The lower half of a removable powder dosing head. Datum: the head's axis and underside, y toward the drive.

- **Upper half:** joint at z 26, where the outline is 88 mm wide and runs from y -52 to a flat back at y 40.4. It has a centring ring 78.9 mm across, 1.5 mm deep. M3 x 25 screws from below at (0, -44) and (±28, 33) enter threads from z 26 up.
- **Gear wheel inside:** 77.9 mm across, z 18 to 23.8.
- **Drive pinion:** 40.4 mm across, at y 56.25, z 17.5 to 24.5; it meshes as the head slides on.
- **Outlet plate:** 49.8 mm, z 14 to 18, flat at y -23.3; it must not turn, and must come out downward.
- **Dosing disk:** 46 mm, z 18 to 24, inside the gear wheel; it must come out downward too.
- **Nozzle:** a 49.8 mm spigot with two lugs on ±x, 10 wide, 3 high from z 3, reaching radius 27.1. It enters turned by 40°, and seal pressure pulls it down with 8 N.

Washed often. 40 a year.

Inside there are undercut races, a key and a side opening; outside is a rounded barrel. Printing in PA12 makes all of it in one piece, and smoothing and paint close the surface for washing.

The gear runs in a 79.4 mm room, 0.75 mm clear all round. At the joint that leaves a wall of about 3 mm at the sides. The back is open over 30 mm, because the pinion's teeth reach in to y 36.

A 50.3 mm bore passes nozzle, outlet plate and disk from below. A small block across its front edge leaves 0.25 mm to the plate's flat and stops it turning.

Two slots at 40° let the lugs in. They then turn in races 3.8 mm high, whose ends stop them, and rest on 3 mm of material, ample for 8 N.

The screw heads sink 6 mm into the foot. A 0.8 mm groove round the joint hides any mismatch between the painted halves.

CAD program (FreeCAD, mm):

```python
"""Head base."""

import math
import FreeCAD as App
import Part
from FreeCAD import Vector

HEAD_H, HEAD_SPLIT, HEAD_BACK = 62, 26, 40.4
HEAD_ROWS = [(z, -half, half, front, 57.5, (2, 2), -7) for z, half, front in ((0, 42.5, -50.5), (13, 43.5, -51.5), (HEAD_SPLIT, 44, -52), (44, 43.5, -51.5), (HEAD_H, 42, -49.5))]
HEAD_SEAM = 0.8
GEAR_ROOM = 79.4
HEAD_SCREWS = [(0, -44), (-28, 33), (28, 33)]
FACE_SEAL = (22, 24.9, 4)
SPIGOT_R = FACE_SEAL[1]
LUG = (10, 2.2, 3)
LUG_Z = 3
LUG_TURN = 40
NOZZLE_PLAY = 0.5
PLATE_Z = 14
PLATE_T = 4
PLATE_FLAT = 23.3
DISK_Z = PLATE_Z + PLATE_T
MAGNET_R = 33
Z = Vector(0, 0, 1)
CLEAR = {2: 2.4, 2.5: 2.9, 3: 3.4, 4: 4.5, 5: 5.5}  # ISO 273 medium


def block(x0, x1, y0, y1, z0, z1):
    return Part.makeBox(x1 - x0, y1 - y0, z1 - z0, Vector(x0, y0, z0))


def rounds(points, way, d, length):
    """A cylinder from each point along way."""
    return [Part.makeCylinder(d / 2, length, Vector(*p), way) for p in points]


def turned(points):
    """A round piece from its half section, as (radius, height)."""
    corners = [Vector(r, 0, z) for r, z in points]
    face = Part.Face(Part.makePolygon(corners + corners[:1]))
    return face.revolve(Vector(0, 0, 0), Z, 360)


def spline(points, start, end):
    """A smooth cubic through points at parameters 0, 1, 2 and so on, with start and end as its derivatives at the ends."""
    last = len(points) - 1
    first_pole, last_pole = points[0] + start * (1 / 3), points[-1] - end * (1 / 3)
    weights = [(1 / 4, 7 / 12, 1 / 6), *[(1 / 6, 2 / 3, 1 / 6)] * (last - 3), (1 / 6, 7 / 12, 1 / 4)]
    # each inner pole is u - v * the next pole
    u, v, steps = first_pole, 0, []
    for point, (before, here, after) in zip(points[1:-1], weights):
        pivot = here - before * v
        u, v = (point - u * before) * (1 / pivot), after / pivot
        steps.append((u, v))
    poles = [points[-1], last_pole]  # from the end back to the start
    for u, v in reversed(steps):
        poles.append(u - poles[-1] * v)
    poles += [first_pole, points[0]]
    curve = Part.BSplineCurve()
    curve.buildFromPolesMultsKnots(poles[::-1], [4] + [1] * (last - 1) + [4], [float(k) for k in range(last + 1)], False, 3)
    return curve.toShape()


def section(z, x0, x1, y0, y1, n, mid):
    """A superelliptic outline at height z: x0 to x1 wide at y = mid, y0 to y1 deep; n says how full it is behind and before mid."""
    x, half, edges = (x0 + x1) / 2, (x1 - x0) / 2, []
    for high, power in zip((y1 - mid, y0 - mid), n):
        turns = [k * math.pi / 400 for k in range(401)]
        rise = [abs(math.sin(t)) ** (2 / power) if 0 < k < 400 else 0 for k, t in enumerate(turns)]
        fine = [Vector(x + half * math.copysign(abs(math.cos(t)) ** (2 / power), math.cos(t)), mid + high * r, z) for t, r in zip(turns, rise)]
        run = [0]
        for a, b in zip(fine, fine[1:]):
            run.append(run[-1] + (b - a).Length)
        points = [fine[0]]
        for k in range(1, 12):
            s = run[-1] * k / 12
            i = max(j for j, length in enumerate(run) if length <= s)
            points.append(fine[i] + (fine[i + 1] - fine[i]) * ((s - run[i]) / (run[i + 1] - run[i])))
        points.append(fine[-1])
        ways = [Vector(0, math.copysign(run[-1] / 12, way * high), 0) for way in (1, -1)]
        edges.append(spline(points, *ways))
    return Part.Wire(edges)


def inset(row, by, z=None):
    return (row[0] if z is None else z, row[1] + by, row[2] - by, row[3] + by, row[4] - by, *row[5:])


def even(rows, count=24):
    """Rows at even steps, on curves that pass through the given ones and never overshoot them."""
    flat = [(*r[:5], *r[5], r[6]) for r in rows]
    steps = [math.hypot(b[0] - a[0], max(abs(v - u) for u, v in zip(a[1:5], b[1:5]))) for a, b in zip(flat, flat[1:])]
    rates = [[(v - u) / h for u, v in zip(a, b)] for a, b, h in zip(flat, flat[1:], steps)]
    slopes = [rates[0], *([2 * p * q / (p + q) if p * q > 0 else 0 for p, q in zip(a, b)] for a, b in zip(rates, rates[1:])), rates[-1]]
    out = []
    for i in range(count):
        s, k = i * sum(steps) / (count - 1), 0
        while k < len(steps) - 1 and s > steps[k]:
            s, k = s - steps[k], k + 1
        t, h = s / steps[k], steps[k]
        r = [(1 + 2 * t) * (1 - t) ** 2 * a + t * (1 - t) ** 2 * h * p + t * t * (3 - 2 * t) * b + t * t * (t - 1) * h * q for a, b, p, q in zip(flat[k], flat[k + 1], slopes[k], slopes[k + 1])]
        out.append((*r[:5], (r[5], r[6]), r[7]))
    return out


def eased(row, depth):
    """Rows that round the edge of a flat end over depth."""
    return [inset(row, abs(depth) * (1 - f), row[0] + depth * (1 - math.sqrt(1 - f * f))) for f in (0.15, 0.3, 0.5, 0.7, 0.87, 0.97, 1)]


def lofted(rows):
    return Part.makeLoft([section(*row) for row in even(rows)], True, False, False, 8)


def across(length, width, z, height, turn):
    """A bar centred on the axis, turned about it."""
    bar = block(-length / 2, length / 2, -width / 2, width / 2, z, z + height)
    return bar.rotated(Vector(0, 0, 0), Z, turn)


wide, reach, high = LUG
bore, race = SPIGOT_R + 0.25, SPIGOT_R + reach + 0.3

# a barrel with a rounded foot and a flat back
base = lofted(eased(HEAD_ROWS[0], 9) + HEAD_ROWS[1:])
base = base.cut(block(-60, 60, -60, 60, HEAD_SPLIT - HEAD_SEAM, HEAD_H + 1))
lip = Part.Face(section(*inset(HEAD_ROWS[2], HEAD_SEAM))).extrude(Z * -HEAD_SEAM)
base = base.fuse(lip).removeSplitter()
base = base.cut(block(-60, 60, HEAD_BACK, 70, -1, HEAD_H))

room = turned([(0, -1), (bore + 0.8, -1), (bore + 0.8, 0), (bore, 1.4), (bore, DISK_Z - 1), (MAGNET_R + 1, DISK_Z - 1), (MAGNET_R + 1, 9),
               (GEAR_ROOM / 2 - 1, 9), (GEAR_ROOM / 2 - 1, DISK_Z - 2), (GEAR_ROOM / 2, DISK_Z - 2), (GEAR_ROOM / 2, HEAD_SPLIT + 1), (0, HEAD_SPLIT + 1)])
base = base.cut(room.rotated(Vector(0, 0, 0), Z, LUG_TURN))  # the seam line falls in the lugs' way in

# the lugs' races, whose ends stop them
depth = high + NOZZLE_PLAY + 0.3
bars = [across(3 * race, wide + 0.2, LUG_Z, depth, turn) for turn in (0, LUG_TURN / 2, LUG_TURN)]
races = bars[0].multiFuse(bars[1:]).common(Part.makeCylinder(race, depth, Vector(0, 0, LUG_Z)))
base = base.cut(races.removeSplitter())

# their way in
way_in = across(3 * race, wide + 0.8, -1, LUG_Z + 1.5, LUG_TURN)
base = base.cut(way_in.common(Part.makeCylinder(race - 0.05, LUG_Z + 1.5, Vector(0, 0, -1))))

base = base.cut(block(-15, 15, 30, HEAD_BACK + 1, DISK_Z - 2, HEAD_SPLIT + 1))  # the pinion reaches in here
base = base.fuse(block(-10, 10, -bore - 1, -PLATE_FLAT - 0.25, PLATE_Z, DISK_Z - 1)).removeSplitter()  # keys the outlet plate
for hole in rounds([(x, y, 0) for x, y in HEAD_SCREWS], Z, CLEAR[3], HEAD_SPLIT):
    base = base.cut(hole)
for hole in rounds([(x, y, -1) for x, y in HEAD_SCREWS], Z, 6.2, 7):
    base = base.cut(hole)

result = base.removeSplitter()
Part.show(result)
```
